Design the rotating work plate, with its spindle, for a small rotary table. Depths are from its running face, which slides on an iron ring of 87 to 100 mm diameter.

Above: parts up to 80 mm across, M6 clamps with 13 mm square DIN 508 nuts for 8 mm slots, pulling up to 5 kN each, and a 10 mm centring plug. A fixed mark at the rim reads whole degrees. With the slots square to the table it stands 157 degrees anticlockwise from one of them, seen from above, and a long line must meet it there.

Below: a recess 87 mm wide and 8 deep; a worm wheel with an 18 H7 bore, 8 mm thick, top face at 12.5, held by four M4 screws on a 28 mm circle; a 15 mm bearing bore from 24 to 33. An M6 screw and flange on the bearing's lower face pull the platter down with 450 N. An M6 set screw, 6 mm long, goes in from above through the plate's centre and jams against the end of that screw, 20 deep, to lock it. A thumb screw with a 60 degree cone and 1.2 mm tip comes in radially, 5 deep, to radius 41.1, and must draw the platter down.

Cutting torque is 5 N m. Yearly need: 1,500.

The slot lips decide the material. With 4.5 mm of lip over a 14.5 mm wide undercut, a 5 kN clamp bends the lip to about 115 MPa, so I use C45 and not cast iron. Plate and spindle are one piece turned from bar, with the spindle and running face cut in one chucking so that they run true together.

The plate is 100 mm across and 14 mm thick. Two slots cross it, 11 mm deep and open at both ends so the cutter runs through.

The spindle ends at 32 mm, 1 mm short of the bearing's lower face, and its shoulder stops at 22. So the flange pulls through the bearing on to the running face and never bottoms. The bearing seat is 14.99 mm, a sliding fit, which that adjustment needs.

The skirt has a groove 2 mm deep whose lower flank slopes at 30 degrees to match the cone. The screw's push there becomes a downward pull. The rim has 360 engraved lines.

The part in build123d (millimetres):

```python
"""Platter."""

from math import cos, radians, sin, tan
from build123d import *

SLIP = 0.02
EDGE = 0.5  # chamfer of turned edges
BREAK = 0.3  # of the other cut edges that a hand meets
TICK_DEPTH, TICK_ANGLE = 0.15, 60
PLATTER_D, PLATTER_T, PLATTER_EDGE = 100, 14, 0.8
SLOT_W, SLOT_LIP, TEE_W, SLOT_DEPTH = 8, 4.5, 14.5, 11  # DIN 650 size 8 in width, but shallower; a DIN 508 M6 nut stays 0.5 under the face
RING_RADII, RING_DEPTH = (17, 25.5, 34, 42.5), 0.8
MOUTH_D, SLOT_EDGE = 16.5, 0.4
PLUG_D, PLUG_DEPTH = 10, 9  # 10 H7 for a centring plug, depth
RIM_TICKS, RIM_TICK_L = 360, {10: 5, 5: 4, 1: 2.8}  # length of every 10th, every 5th and each
SKIRT_D, SKIRT_Z, HUB_D, HUB_Z = 85, -7.3, 38, -12.5
SEAT_D, SEAT_Z, SPINDLE_D, SPINDLE_Z = 18, -22, 14.99, -32  # 15 g6, so that the bearing slides as it is preloaded
SPINDLE_SCREW = 6
SPINDLE_TAP = 18
SPINDLE_CLEAR = 6.6
WHEEL_PCD, WHEEL_SCREWS, WHEEL_SCREW, WHEEL_TAP, WHEEL_DRILL = 28, 4, 4, 8, 10.5
INDEX_ANGLE = 157
LOCK_Z = -5
LOCK_TIP_D, LOCK_CONE, LOCK_IN = 1.2, 30, 1.4
GROOVE_DEPTH, GROOVE_TOP = 2, -2.5
GROOVE_ROOT, GROOVE_EDGE = (LOCK_Z - LOCK_TIP_D / 2 - (LOCK_IN - depth) * tan(radians(LOCK_CONE)) for depth in (GROOVE_DEPTH, 0))
CORE = {4: 3.3, 5: 4.2, 6: 5, 8: 6.8}
UP = (Align.CENTER, Align.CENTER, Align.MIN)
DOWN = (Align.CENTER, Align.CENTER, Align.MAX)
CUT = Mode.SUBTRACT


def polar(r, angle):
    return r * cos(radians(angle)), r * sin(radians(angle))


WHEEL_HOLES = [polar(WHEEL_PCD / 2, 360 / WHEEL_SCREWS * (i + 0.5)) for i in range(WHEEL_SCREWS)]


def tick_length(i, lengths):
    return next(length for every, length in lengths.items() if i % every == 0)


def tick(length):
    """An engraved vee along +z, in a face that looks along +x."""
    half = 2 * TICK_DEPTH * tan(radians(TICK_ANGLE / 2))
    with BuildPart() as vee:
        with BuildSketch():
            Polygon((-TICK_DEPTH, 0), (TICK_DEPTH, -half), (TICK_DEPTH, half), align=None)
        extrude(amount=length)
    return vee.part


def rim_scale(d, count, lengths, start=0):
    vees = {length: tick(length) for length in lengths.values()}
    return [Rot(0, 0, start + 360 / count * i) * Pos(d / 2, 0) * vees[tick_length(i, lengths)] for i in range(count)]


def rod(d, start, end):
    return Solid.make_cylinder(d / 2, end - start, Plane.XY.offset(start))


def drilled(d, depth):
    """A blind hole along +z, with the drill's point."""
    return rod(d, 0, depth) + Solid.make_cone(d / 2, 0, d / 2 / tan(radians(59)), Plane.XY.offset(depth))


def tapped(d, thread, depth):
    return drilled(CORE[d], depth) + rod(d, 0, thread)


def rims(part, *places):
    """The circular edges at these (diameter, z)."""
    circles = part.edges().filter_by(GeomType.CIRCLE)
    return [e for e in circles for d, z in places if abs(2 * e.radius - d) + abs(e.arc_center.Z - z) < 1e-3]


floor = PLATTER_T - SLOT_DEPTH
with BuildPart() as platter:
    Cylinder(PLATTER_D / 2, PLATTER_T, align=UP)
    for d, z in ((SKIRT_D, SKIRT_Z), (HUB_D, HUB_Z), (SEAT_D - SLIP, SEAT_Z), (SPINDLE_D, SPINDLE_Z)):
        Cylinder(d / 2, -z, align=DOWN)
    chamfer(rims(platter, (PLATTER_D, PLATTER_T)), PLATTER_EDGE)
    chamfer(rims(platter, (HUB_D, HUB_Z), (SPINDLE_D, SPINDLE_Z)), EDGE)
    chamfer(rims(platter, (PLATTER_D, 0)), BREAK)
    with BuildSketch(Plane.XZ), Locations((SKIRT_D / 2, 0)):  # groove for the lock screw
        Polygon((0, GROOVE_TOP), (-GROOVE_DEPTH, GROOVE_TOP), (-GROOVE_DEPTH, GROOVE_ROOT), (0, GROOVE_EDGE), align=None)
    revolve(mode=CUT)
    with BuildSketch(Plane.XZ), Locations([(r, PLATTER_T) for r in RING_RADII]):  # centring rings
        RegularPolygon(RING_DEPTH, 4)
    revolve(mode=CUT)
    for plane in (Plane.XZ, Plane.YZ):  # T-slots
        with BuildSketch(plane), Locations((0, floor)):
            Rectangle(SLOT_W, SLOT_DEPTH, align=(Align.CENTER, Align.MIN))
            Rectangle(TEE_W, SLOT_DEPTH - SLOT_LIP, align=(Align.CENTER, Align.MIN))
            with Locations((0, SLOT_DEPTH)):
                RegularPolygon(SLOT_W / 2 + SLOT_EDGE, 4)
        extrude(amount=PLATTER_D, both=True, mode=CUT)
    add(rod(MOUTH_D, floor, PLATTER_T), mode=CUT)
    add(Pos(0, 0, floor) * Rot(180, 0, 0) * drilled(PLUG_D, PLUG_DEPTH), mode=CUT)
    with Locations(Pos(0, 0, SPINDLE_Z) * Rot(180, 0, 0)):
        CounterSinkHole(SPINDLE_SCREW / 2, SPINDLE_SCREW / 2 + EDGE, SPINDLE_TAP, 90)
    add(Pos(0, 0, floor) * Rot(180, 0, 0) * drilled(SPINDLE_CLEAR, floor - SPINDLE_Z - SPINDLE_TAP), mode=CUT)
    add([Pos(*at, HUB_Z) * tapped(WHEEL_SCREW, WHEEL_TAP, WHEEL_DRILL) for at in WHEEL_HOLES], mode=CUT)
    add(rim_scale(PLATTER_D, RIM_TICKS, RIM_TICK_L, INDEX_ANGLE), mode=CUT)  # a main tick meets the index with the slots square

result = platter.part
```
